- Job: hold a 15 kg battery down in a driverless vehicle that brakes at 0.8 m/s² and crosses floor joints.
- Datum: the top face of the battery's tray, at the battery's middle; x along the vehicle, y across.
- Battery: 176 in x, 340 in y, 140 high. Sockets stand 10 mm out of both y faces, from x = ±48 outward.
- A rubber pad, 66 × 320 and 3 thick, lies on the battery and is to be squeezed by 0.5.
- Four M6 threads lie below the tray at x = ±22, y = ±187.
- The cover's underside is 149 above the datum.
- The battery must come out with hand tools. Dry, dusty, 5 to 40 °C. 40 a year.

A single strap over the middle holds the pack and comes off with four screws. At 40 a year it is cut and bent from 2 mm DC01 sheet, then powder-coated; no tool is needed.

The strap is 70 mm wide, which covers the pad and stays 13 mm clear of the sockets on each side. Its legs stand 0.5 mm off the battery, so they also stop it sliding across the vehicle.

The inside height is 142.5 mm: 140 for the battery and 3 for the pad, less the 0.5 mm squeeze. The feet therefore bear on the tray when the screws are tight, and the squeeze doesn't depend on torque. The top is at 144.5 mm, 4.5 mm under the cover. Holes of 6.6 mm pass the M6 screws, 8 mm from the feet's ends.

The part in FreeCAD (millimetres):

```python
"""Battery strap."""

import math

import FreeCAD as App
import Part
from FreeCAD import Vector

SIDES = (-1, 1)


def grid_of(dx, dy, centre=(0, 0)):
    return [(centre[0] + a * dx / 2, centre[1] + b * dy / 2) for a in SIDES for b in SIDES]


SHEET_T = 2
SHEET_R = 2
FRAME_Y = 193
BATTERY = (176, 340, 140)
BATTERY_PAD = 3
PAD_SQUEEZE = 0.5
STRAP_W = 70
STRAP_SCREWS = grid_of(44, 374)
METRIC = {3: (0.5, 3.4, 6.5), 4: (0.7, 4.5, 8), 5: (0.8, 5.5, 10), 6: (1, 6.6, 11), 8: (1.25, 9, 15), 10: (1.5, 11, 18), 12: (1.75, 13.5, 20)}


def outline(corners, x):
    """A polygon in the YZ plane at x, from corners (y, z) or (y, z, radius)."""
    points = [Vector(x, c[0], c[1]) for c in corners]
    bends = []
    for i, (corner, point) in enumerate(zip(corners, points)):
        if len(corner) == 2:
            bends.append((point,))
            continue
        r = corner[2]
        back = (points[i - 1] - point).normalize()
        ahead = (points[(i + 1) % len(points)] - point).normalize()
        half_angle = back.getAngle(ahead) / 2
        setback = r / math.tan(half_angle)
        middle = point + (back + ahead).normalize() * (r / math.sin(half_angle) - r)
        bends.append((point + back * setback, middle, point + ahead * setback))
    edges = []
    for bend, following in zip(bends, bends[1:] + bends[:1]):
        if len(bend) == 3:
            edges.append(Part.Arc(*bend).toShape())
        edges.append(Part.LineSegment(bend[-1], following[0]).toShape())
    return Part.Face(Part.Wire(edges))


def strip(path, x, t=SHEET_T, r=SHEET_R):
    """The section of a bent sheet that lies to the left of a path."""
    ways = [(Vector(*b, 0) - Vector(*a, 0)).normalize() for a, b in zip(path, path[1:])]
    right, left = [], []
    for point, before, after in zip(path, [ways[0], *ways], [*ways, ways[-1]]):
        across = Vector(0, 0, 1).cross(before + after) * (t / (1 + before.dot(after)))
        turn = before.cross(after).z
        radii = [(), ()] if abs(turn) < 1e-6 else [(r + t,), (r,)] if turn > 0 else [(r,), (r + t,)]
        right.append((*point, *radii[0]))
        left.append((point[0] + across.x, point[1] + across.y, *radii[1]))
    return outline(right + left[::-1], x)


def through(shape, points, d):
    return shape.cut([Part.makeCylinder(d / 2, 400, Vector(x, y, -200)) for x, y in points])


half, high, end = BATTERY[1] / 2 + SHEET_T + 0.5, BATTERY[2] + BATTERY_PAD - PAD_SQUEEZE, FRAME_Y + 2
path = [(-end, 0), (-half + SHEET_T, 0), (-half + SHEET_T, high), (half - SHEET_T, high), (half - SHEET_T, 0), (end, 0)]
strap = strip(path, -STRAP_W / 2).extrude(Vector(STRAP_W, 0, 0))
strap = through(strap, STRAP_SCREWS, METRIC[6][1])

result = strap
Part.show(result)
```
